A fixed bridge carries the head of a benchtop glue robot. This upright joins the bridge's beam to the right side of the base.

Datum: x = 0 at the base's outer face, y from the deck's front edge, z from the bench.

- Base, its top at z 130: M5 threads at y 408 and 460, z 48 and 108; 4 mm pins 4 mm proud at y 426, z 40 and 112; a 25 mm cable hole at y 433, z 78.
- Beam end on the same plane: y 399 to 480, z 376 to 472; M5 threads at y 429 and 462, z 380 and 468; 4 mm pins at y 446, same heights.
- A motor lead, 5 mm thick, rises from the base into the beam at z 398.
- An outer cover with 4.5 mm holes at y 395 and 475, z 60, 240 and 424 hides screws and lead.
- Sideways load at the beam: 50 N in work, 450 N when the head hits its stop.
- 300 a year.

Screws, pins and a cable all have to sit inside the upright, so I choose an open channel: a 6 mm web against base and beam, and two flanges 10 mm wide that bring the depth to 17 mm. Extruded in 6063-T6, it needs drilling only from the outside, in one set-up.

The free height between base and beam is 246 mm, and the section's second moment is about 15,100 mm⁴. Held at both ends, it moves 50 x 246³ / (12 x 69,000 x 15,100) = 0.06 mm in work. In a crash the bending moment is 450 x 123 = 55 N m, which gives about 42 MPa at the flange edges.

The pins slide in 4.02 mm holes and set the beam's direction; the M5 screws have 5.5 mm holes and only clamp. Two 24 mm holes take the cable's bushes. The flanges have M4 threads for the cover. The column is 443 mm long, from z 30 to 473.

CAD program (build123d, mm):

```python
"""Right column."""

from build123d import *

PITCH = {3: 0.5, 4: 0.7, 5: 0.8, 8: 1.25}
CLEAR = {3: 3.4, 4: 4.5, 5: 5.5, 8: 9}
DOWEL_SLIP = 4.02
DUCT_D, DUCT_Y, DUCT_LOW_Z, DUCT_HIGH_Z = 24, 433, 78, 398  # cable ways into and out of the columns
COLUMN_Y, COLUMN_D, COLUMN_Z, COLUMN_TOP = 390, 90, 30, 473
COLUMN_T = 17
COLUMN_WEB = 6
COLUMN_FLANGE = 10
COLUMN_GROOVES = {402: 1.6, 436: 0.8, 470: 1.6}  # place and width
COLUMN_SCREWS = [(y, z) for y in (408, 460) for z in (48, 108)]
COLUMN_DOWELS = [(426, z) for z in (40, 112)]
SHELL_SCREW_Y, SHELL_SCREW_Z = (COLUMN_Y + COLUMN_FLANGE / 2, COLUMN_Y + COLUMN_D - COLUMN_FLANGE / 2), (60, 240, 424)
BEAM_Z = 424
BEAM_H = 96
BEAM_BACK = COLUMN_Y + COLUMN_D
BEAM_TOP, BEAM_BOTTOM = BEAM_Z + BEAM_H / 2, BEAM_Z - BEAM_H / 2
BEAM_WALL = 8
BEAM_SCREW_Z = (BEAM_BOTTOM + BEAM_WALL / 2, BEAM_TOP - BEAM_WALL / 2)
BEAM_SCREWS = [(y, z) for y in (429, 462) for z in BEAM_SCREW_Z]
BEAM_DOWELS = [(446, z) for z in BEAM_SCREW_Z]
EAST = (1, 0, 0)
BACK = (0, 1, 0)
UP = (0, 0, 1)
BELOW = (Align.CENTER, Align.CENTER, Align.MAX)


def facing(point, way=UP, across=None):
    """A place whose z points along way."""
    return Plane(point, across or (BACK if abs(way[0]) > 0.5 else EAST), way).location


def on(way, points):
    """Places on a face that looks along way."""
    return Locations(*[facing(point, way) for point in points])


def patch(x, y, mode=Mode.ADD, r=0):
    """A rectangle between two values of each coordinate."""
    with Locations((sum(x) / 2, sum(y) / 2)):
        size = abs(x[1] - x[0]), abs(y[1] - y[0])
        RectangleRounded(*size, r, mode=mode) if r else Rectangle(*size, mode=mode)


def drilled(d, depth):
    Cylinder(d / 2, depth, align=BELOW, mode=Mode.SUBTRACT)


def tapped(m, depth):
    """A blind thread, with its core hole three pitches deeper."""
    drilled(m, depth)
    drilled(m - PITCH[m], depth + 3 * PITCH[m])


def column_section():
    """Across the right column; x = 0 is the face that lies on the base."""
    with BuildSketch() as section:
        patch((0, COLUMN_T), (COLUMN_Y, BEAM_BACK), r=0.6)
        patch((COLUMN_WEB, COLUMN_T + 2), (COLUMN_Y + COLUMN_FLANGE, BEAM_BACK - COLUMN_FLANGE), Mode.SUBTRACT, r=1)
        for y, wide in COLUMN_GROOVES.items():
            with Locations((0, y)):
                Circle(wide / 2, mode=Mode.SUBTRACT)
    return section.sketch


with BuildPart() as column:
    extrude(Plane.XY.offset(COLUMN_Z) * column_section(), COLUMN_TOP - COLUMN_Z)
    with on(EAST, [(COLUMN_WEB, y, z) for y, z in COLUMN_SCREWS + BEAM_SCREWS]):
        drilled(CLEAR[5], COLUMN_WEB)
    with on(EAST, [(COLUMN_WEB, y, z) for y, z in COLUMN_DOWELS + BEAM_DOWELS]):
        drilled(DOWEL_SLIP, COLUMN_WEB)
    with on(EAST, [(COLUMN_WEB, DUCT_Y, z) for z in (DUCT_LOW_Z, DUCT_HIGH_Z)]):
        drilled(DUCT_D, COLUMN_WEB)
    with on(EAST, [(COLUMN_T, y, z) for y in SHELL_SCREW_Y for z in SHELL_SCREW_Z]):
        tapped(4, 9)

result = column.part
```
